On a starter solenoid's cap, one end of a winding must be connected to the motor's M8 stud. Design the conductor.

Datum: the stud's axis at the top of the cap, z upward.
- It is clamped on the cap at z = 0, under an 18 mm steel washer and a nut tightened to 5 Nm.
- The winding's lead comes up through a 2.5 mm hollow rivet at x = −2.4, y = 15.9, on a ledge at z = −7. The rivet fixes the conductor there and is soldered.
- Between the two, the cap's side wall stands at y = 11.0 at the top and 11.1 at the ledge; its top edge is rounded to 0.9 mm.
- A plastic rib begins at x = −7.3; round the stud it is hollowed to a radius of 10.8 mm.
- Current: 36 A, for the fraction of a second of pulling in.
- Splash and road salt; 200,000 pieces a year.

Stud and rivet lie 7 mm apart in height, so a strip cranked twice joins them in one piece. Brass C260 conducts, bends and solders well; tin protects it. At this volume it comes off a progressive die, all in 0.8 mm strip.

The clamped end is an 18 mm disc with an 8.4 mm hole, so the washer bears on it fully. An 8 mm wide arm leaves it, set 2.4 mm to one side to meet the rivet and still 0.9 mm clear of the rib. Its section of 6.4 mm² carries 36 A at under 6 A/mm², for an instant.

The upright leg stands at y = 11.5, 0.4 mm off the wall at its closest, so the lug seats on both levels without touching the side. Bends have a 0.65 mm inside radius. The 2.7 mm rivet hole starts 1.6 mm beyond the lower bend, so bending does not distort it.

CAD program (FreeCAD, mm):

```python
"""Motor lug."""

import math

import FreeCAD as App
import Part
from FreeCAD import Vector

LEAD_R = 19.4
END_ANGLE = 55
CAP_D = 49
CAP_H = 19.6
LEDGE_H = 12.6
STUD_X = 13.5
WASHER_D = 18
WASHER_BORE = 8.4
STRIP_T, BEND_R = 0.8, 0.65
LUG_W, LUG_DROP_Y = 8, 11.5
RIVET_HOLE = 2.7
LUG_X = LEAD_R * math.cos(math.radians(END_ANGLE))
LUG_Y = LEAD_R * math.sin(math.radians(END_ANGLE))

drop, outer, arm_x = LEDGE_H - CAP_H, BEND_R + STRIP_T, LUG_X - STUD_X
far_y = LUG_DROP_Y + STRIP_T


def bend(start, center, radius, side, end):
    """Quarter bend in the YZ plane, bulging to +y +z (side 1) or -y -z (side -1)."""
    d = side * radius * math.sqrt(0.5)
    return Part.Arc(start, center + Vector(0, d, d), end)


top_center = Vector(0, LUG_DROP_Y - BEND_R, -BEND_R)
low_center = Vector(0, far_y + BEND_R, drop + outer)

p = [
    Vector(0, -WASHER_D, 0),
    Vector(0, LUG_DROP_Y - BEND_R, 0),
    Vector(0, LUG_DROP_Y, -BEND_R),
    Vector(0, LUG_DROP_Y, drop + outer),
    Vector(0, LUG_DROP_Y + outer, drop),
    Vector(0, CAP_D, drop),
    Vector(0, CAP_D, drop + STRIP_T),
    Vector(0, far_y + BEND_R, drop + STRIP_T),
    Vector(0, far_y, drop + STRIP_T + BEND_R),
    Vector(0, far_y, STRIP_T - outer),
    Vector(0, far_y - outer, STRIP_T),
    Vector(0, -WASHER_D, STRIP_T),
]
profile = [
    Part.LineSegment(p[0], p[1]),
    bend(p[1], top_center, BEND_R, 1, p[2]),
    Part.LineSegment(p[2], p[3]),
    bend(p[3], low_center, outer, -1, p[4]),
    Part.LineSegment(p[4], p[5]),
    Part.LineSegment(p[5], p[6]),
    Part.LineSegment(p[6], p[7]),
    bend(p[7], low_center, BEND_R, -1, p[8]),
    Part.LineSegment(p[8], p[9]),
    bend(p[9], top_center, outer, 1, p[10]),
    Part.LineSegment(p[10], p[11]),
    Part.LineSegment(p[11], p[0]),
]
strip = Part.Face(Part.Wire([g.toShape() for g in profile])).extrude(
    Vector(2 * WASHER_D, 0, 0)
)
strip.translate(Vector(-WASHER_D, 0, 0))

# The arm starts inside the washer and ends in a full round
a = Vector(arm_x - LUG_W / 2, 0, -CAP_H)
b = Vector(arm_x + LUG_W / 2, 0, -CAP_H)
c = Vector(arm_x + LUG_W / 2, LUG_Y, -CAP_H)
d = Vector(arm_x - LUG_W / 2, LUG_Y, -CAP_H)
arm_edges = [
    Part.LineSegment(a, b),
    Part.LineSegment(b, c),
    Part.Arc(c, Vector(arm_x, LUG_Y + LUG_W / 2, -CAP_H), d),
    Part.LineSegment(d, a),
]
arm = Part.Face(Part.Wire([g.toShape() for g in arm_edges])).extrude(
    Vector(0, 0, 2 * CAP_H)
)
washer = Part.makeCylinder(WASHER_D / 2, 2 * CAP_H, Vector(0, 0, -CAP_H))
outline = washer.fuse(arm).removeSplitter()

bore = Part.makeCylinder(WASHER_BORE / 2, 2 * CAP_H, Vector(0, 0, -CAP_H))
rivet = Part.makeCylinder(RIVET_HOLE / 2, 2 * CAP_H, Vector(arm_x, LUG_Y, -CAP_H))

lug = strip.common(outline).cut(bore).cut(rivet).removeSplitter()

result = lug
Part.show(result)
```
